We need the front, floor and rear wall of the cabinet under a benchtop laboratory coater. Measure from the deck's middle, on the cabinet's underside; y runs to the rear.

- **Deck:** 650 x 400, on z 220, M5 screws at x 0, ±315, y ±190.
- **Sides:** two 1.52 panels complete the 650 width.
- **Feet:** M8 at x ±297, y -230 and 175. The machine weighs 68 kg.
- **Chassis:** 560 x 310, lowered in on six M4 supports at x -268, -12, 268, y -100, 160; serviced from behind.
- **Earth:** two M4 studs, pressed into the floor at x ±302, y 120.
- **Front:** leans back for a standing operator; screen cut-out 192 x 138, and six 22 mm buttons at 60 x 50 pitch on its right.
- **Rear, seen from behind (x, z):** 80 mm fan (-190, 165), C14 inlet (290, 110), regulator (-272, 170), M14 union (-200, 70), M16 union (-228, 95), vacuum trap (-168, 56), vacuum switch (-164, 95).

The bench is 600 deep. Make 60 a year.

One 1.52 mm DC01 sheet, laser cut and folded five times, makes all three walls. At 60 a year that needs no tool, and only the sides remain to be welded on. The sheet is 646.96 mm long, so two 1.52 mm sides bring it to the deck's 650.

Flanges 20 mm wide along the top hold the deck's nuts in their middle. They leave 360 mm between them, enough for the 310 mm chassis to pass.

The front runs out 55 mm over 190 mm of height, a slope of 16°, and ends in a 30 mm upright band. The floor grows to 455 mm, so the front feet can stand 30 mm ahead of the deck's edge and steady the machine. Each button hole has a notch that stops the button from turning.

The rear opening, 360 x 160 mm, gives access to the chassis and leaves 30 mm of wall above and below. The fan blows through ten slots 4 mm wide, too narrow for a finger. Powder coat protects the steel.

The model, in build123d:

```python
"""Cabinet shell. Front, floor and rear wall in one folded sheet."""

import math
from build123d import *

Z = Vector(0, 0, 1)
DOWN = (Align.CENTER, Align.CENTER, Align.MAX)  # hangs under its origin


def both(*sizes):
    """Each size to either side of the middle."""
    return sorted(side * size for size in sizes for side in (-1, 1))


def row(pitch, count, middle=0):
    """Evenly spaced places about a middle."""
    return [middle + pitch * (k - (count - 1) / 2) for k in range(count)]


def grid(xs, ys, zs):
    """Every point that these coordinates give; each is a number or a list."""
    xs, ys, zs = (v if isinstance(v, (list, tuple)) else [v] for v in (xs, ys, zs))
    return [Vector(x, y, z) for x in xs for y in ys for z in zs]


CLEARANCE = {3: 3.4, 4: 4.5, 5: 5.5, 6: 6.6, 8: 9}
CLINCH = {3: (4.2, 6.3, 1.5), 4: (5.4, 7.9, 2), 5: (6.4, 8.7, 2), 8: (10.5, 12.7, 5.5)}  # self-clinching nuts: shank, body, high
STANDOFF = {3: (4.2, 8), 4: (7.1, 10)}  # self-clinching standoffs: across, high
SHEET = 1.52  # the sheet's thickness; bends have this radius inside
FEET = both(297), (-230, 175)
CAB_L, CAB_W, CAB_H = 650, 400, 220
CAB_TOE, CAB_BAND, CAB_FLANGE = 55, 30, 20  # the front slopes out by the toe, down to an upright band
SLOPE = math.degrees(math.atan2(CAB_TOE, CAB_H - CAB_BAND))
FRONT = Pos(0, -CAB_W / 2, CAB_H) * Rot(90 - SLOPE, 0, 0)  # the sloping face: y up the slope from its top edge, z out
REAR = Pos(0, CAB_W / 2, 0) * Rot(90, 180, 0)  # the rear face as seen from behind: y up, z out
SCREEN_AT = (0, -105)
SCREEN_CUTOUT = (192, 138)
BUTTON_HOLE = 22.3  # IEC 60947-5-1, 22 mm devices
BUTTON_X, BUTTON_Y = row(60, 2, 226), row(50, 3, SCREEN_AT[1])
STOP_AT = (BUTTON_X[1], BUTTON_Y[0])
BUTTONS_AT = [(x, y) for y in BUTTON_Y[::-1] for x in BUTTON_X if (x, y) != STOP_AT]
SERVICE_AT, SERVICE_OPENING, SERVICE_LAP = (60, 110), (360, 160), 16  # rear opening
SERVICE_SCREWS = row(SERVICE_OPENING[0] / 2 - 10, 3), both((SERVICE_OPENING[1] + SERVICE_LAP) / 2)
FLOOR_EARTH = (302, 120)
VENT_SLOT = (40, 4)
FAN_AT = (-190, 165)
FAN_PITCH = 71.5
FAN_SLOTS = [(y, 2 * math.sqrt(37**2 - y**2)) for y in row(7, 10)]  # place and length
INLET_AT, INLET_CUTOUT, INLET_PITCH = (290, 110), (27.5, 47.5), 40  # IEC 60320 C14
BULKHEAD_AT = (-200, 70)
BULKHEAD_D = 14
EXHAUST_AT, EXHAUST_D = (-228, 95), 16  # the ejector blows out here, into the room's extraction
TRAP_AT = (-168, 56)
TRAP_PITCH = 46
TRAP_PORTS, TRAP_SPIGOT = dict(zip(("switch", "out", "in"), row(11, 3))), (9, 10)  # they reach in through the rear wall
REGULATOR_AT = (-272, 170)
REGULATOR_PITCH = 34
SWITCH_AT = (-164, 95)
SWITCH_CUTOUT = 31
SWITCH_PITCH = 41
SHELL_EARTH = (-302, 120)  # the main earth stud, under the inlet
CHASSIS_SCREWS = (-268, -12, 268), (-100, 160)
DECK_SCREW_X, DECK_SCREW_Y = CAB_L / 2 - 10, CAB_W / 2 - 10  # 8 from the edge leaves no room for nuts


def facing(point, way, across=None):
    """A place whose z points along way, and whose x along across."""
    return Location(Plane(Vector(point), x_dir=across, z_dir=way))


def bore(points, way, d, depth):
    """Flat-bottomed or through holes in a face that looks along way."""
    with Locations(*[facing(p, way) for p in points]):
        Cylinder(d / 2, depth, align=DOWN, mode=Mode.SUBTRACT)


def folded(corners, t):
    """The section of a sheet that lies to the left of a line of corners; each bend has the radius t inside."""
    near = [Vector(c) for c in corners]
    lefts = [Z.cross((b - a).normalized()) for a, b in zip(near, near[1:])]
    pairs = list(zip([lefts[0], *lefts], [*lefts, lefts[-1]]))
    far = [p + (a + b) * (t / (1 + a.dot(b))) for p, (a, b) in zip(near, pairs)]
    with BuildSketch(mode=Mode.PRIVATE) as section:
        Polygon(*near, *far[::-1], align=None)
        for p, q, (a, b) in list(zip(near, far, pairs))[1:-1]:
            outer, inner = (p, q) if a.cross(b).Z > 0 else (q, p)
            fillet(section.vertices().sort_by_distance(outer)[0], 2 * t)
            fillet(section.vertices().sort_by_distance(inner)[0], t)
    return section.sketch


front, rear, toe = -CAB_W / 2, CAB_W / 2, -CAB_W / 2 - CAB_TOE
section = folded([(front + CAB_FLANGE, CAB_H), (front, CAB_H), (toe, CAB_BAND), (toe, 0),
                  (rear, 0), (rear, CAB_H), (rear - CAB_FLANGE, CAB_H)], SHEET)
with BuildPart() as shell:
    extrude(Plane.YZ * section, amount=CAB_L / 2 - SHEET, both=True)
    with BuildSketch(Plane(FRONT)):
        with Locations(SCREEN_AT):
            Rectangle(*SCREEN_CUTOUT)
        with Locations(*BUTTONS_AT, STOP_AT):
            Circle(BUTTON_HOLE / 2)
            with Locations((0, BUTTON_HOLE / 2)):
                Rectangle(3.2, 3.6)  # notch against turning
    extrude(amount=-SHEET, mode=Mode.SUBTRACT)
    with BuildSketch(Plane(REAR)):
        with Locations(SERVICE_AT):
            RectangleRounded(*SERVICE_OPENING, 6)
            with Locations(*grid(*SERVICE_SCREWS, 0)):
                Circle(CLINCH[4][0] / 2)
        with Locations(FAN_AT):
            for y, length in FAN_SLOTS:
                with Locations((0, y)):
                    SlotOverall(length, VENT_SLOT[1])
            with GridLocations(FAN_PITCH, FAN_PITCH, 2, 2):
                Circle(CLEARANCE[4] / 2)
        with Locations(INLET_AT):
            RectangleRounded(*INLET_CUTOUT, 1)
            with GridLocations(INLET_PITCH, 0, 2, 1):
                Circle(CLEARANCE[3] / 2)
        with Locations(BULKHEAD_AT):
            Circle(BULKHEAD_D / 2 + 0.25)
        with Locations(EXHAUST_AT):
            Circle(EXHAUST_D / 2 + 0.25)
        with Locations(TRAP_AT):
            SlotCenterToCenter(TRAP_PORTS["in"] - TRAP_PORTS["switch"], TRAP_SPIGOT[0] + 1)
            with GridLocations(TRAP_PITCH, 0, 2, 1):
                Circle(CLINCH[4][0] / 2)
        with Locations(SWITCH_AT):
            RectangleRounded(SWITCH_CUTOUT, SWITCH_CUTOUT, 1)
            with GridLocations(SWITCH_PITCH, 0, 2, 1):
                Circle(CLEARANCE[3] / 2)
        with Locations(REGULATOR_AT):
            with GridLocations(REGULATOR_PITCH, 0, 2, 1):
                Circle(CLINCH[4][0] / 2)
    extrude(amount=-SHEET, mode=Mode.SUBTRACT)
    bore(grid(row(DECK_SCREW_X, 3), both(DECK_SCREW_Y), CAB_H), Z, CLINCH[5][0], SHEET)
    bore(grid(*CHASSIS_SCREWS, 0), -Z, STANDOFF[4][0], SHEET)
    bore([SHELL_EARTH, FLOOR_EARTH], -Z, 4, SHEET)
    bore(grid(*FEET, 0), -Z, CLINCH[8][0], SHEET)

result = shell.part
```
